Four of these hold the control box of a welding positioner at a fixed distance from the machine's side plate, so 1,600 are used a year. The gap is 16.8 mm, from the face of the 5 mm plate to the box's wall of 1.2 mm sheet with its 6.4 mm hole, and an M5 screw crosses it at each place with about 5 kN of clamping force. When two people carry the machine by the box's handle, about 220 N hangs on the four together. The joint must also conduct, as it earths the frame; plate and box are painted, but masked where the spacers seat.

Thin sheet is the weak partner here, so the end face has to be large enough not to dent it. With 14 mm outside, a 5.5 mm bore for the M5 screw and 0.3 mm chamfers, about 109 mm² bears on the wall: 5 kN gives 46 MPa.

The length is the gap itself, 16.8 mm. The carrying load is only 55 N for each spacer, and friction under the clamped faces holds it.

Free-cutting steel bar suits a piece that is only drilled, chamfered and parted, and 14 mm is a stock size, so the outside needs no turning. Steel also makes the earth path, where a plastic spacer would leave it to the screw alone. Zinc plating keeps the faces conducting. Both ends are the same, so it cannot go in the wrong way round.

The model, in FreeCAD:

```python
"""Box spacer."""

import FreeCAD as App
import Part
from FreeCAD import Vector

CLEAR = {3: 3.4, 4: 4.5, 5: 5.5, 6: 6.6, 8: 9}
PLATE_T = 5
PLATE_Y = 159
PLATE_OUT = PLATE_Y + PLATE_T
SHEET = 1.2
COVER_PLAY = 0.6
COVER_IN = -179
BOX_IN = COVER_IN - SHEET - COVER_PLAY
BOX_SPACER_D, BOX_SPACER_L, BOX_SPACER_EDGE = 14, -PLATE_OUT - BOX_IN, 0.3

spacer = Part.makeCylinder(BOX_SPACER_D / 2, BOX_SPACER_L)
spacer = spacer.cut(Part.makeCylinder(CLEAR[5] / 2, BOX_SPACER_L + 2, Vector(0, 0, -1)))
rims = [e for e in spacer.Edges if isinstance(e.Curve, Part.Circle)]
spacer = spacer.makeChamfer(BOX_SPACER_EDGE, rims)

result = spacer
Part.show(result)
```
